- Purpose: insulate soldered joints from the coil they lie on, in a small mains transformer.
- The coil's front is 28 mm wide: flat over the middle 16 mm, then rounded to a 6 mm radius. There the bobbin's flanges stand 9.65 mm apart.
- The joints are barrels 1.2 mm in diameter. From the middle of the face they reach 11.3 mm to either side, in two rows: one at mid-height, one 3.4 mm from it.
- Voltage between a joint and the wire beneath: up to 255 V. Wire ends may be sharp.
- A tape wrap goes over everything. Pad, leads and wrap share 3 mm of depth.
- 80 °C in service, 100 °C varnish bake.
- Two per transformer, 200,000 a year.

The outermost layer can differ from a joint by the whole winding voltage, and enamel alone shouldn't carry that under a sharp wire end. The pad is adhesive polyester film, 0.2 mm thick. 255 V is 360 V peak, so the film sees 1.8 kV/mm, a small part of what polyester stands. The thickness is there mainly against puncture, and it still leaves 2.8 mm for leads and wrap.

At 9.5 mm high it reaches from flange to flange with under 0.1 mm to spare at each edge, so no joint can slip past it onto the coil. At 25 mm wide it runs 1.2 mm beyond the joints at each end and stops short of the coil's sides. The coil curves away beneath the last 4.5 mm at each end, so there the film bridges a gap.

A plain rectangle with 0.5 mm corners is die-cut and fits either coil.

The model, in FreeCAD:

```python
"""Splice pad."""

import FreeCAD as App
import Part
from FreeCAD import Vector

TAPE = 0.2
PAD_W = 25
PAD_H = 9.5  # from flange to flange
FILM_R = 0.5
width = PAD_W
length = PAD_H
thickness = TAPE
radius = FILM_R

patch = Part.makeBox(width, length, thickness, Vector(-width / 2, -length / 2, 0))
corners = [
    e for e in patch.Edges
    if abs(e.Vertexes[0].Z - e.Vertexes[-1].Z) > thickness / 2
]
patch = patch.makeFillet(radius, corners)

result = patch
Part.show(result)
```
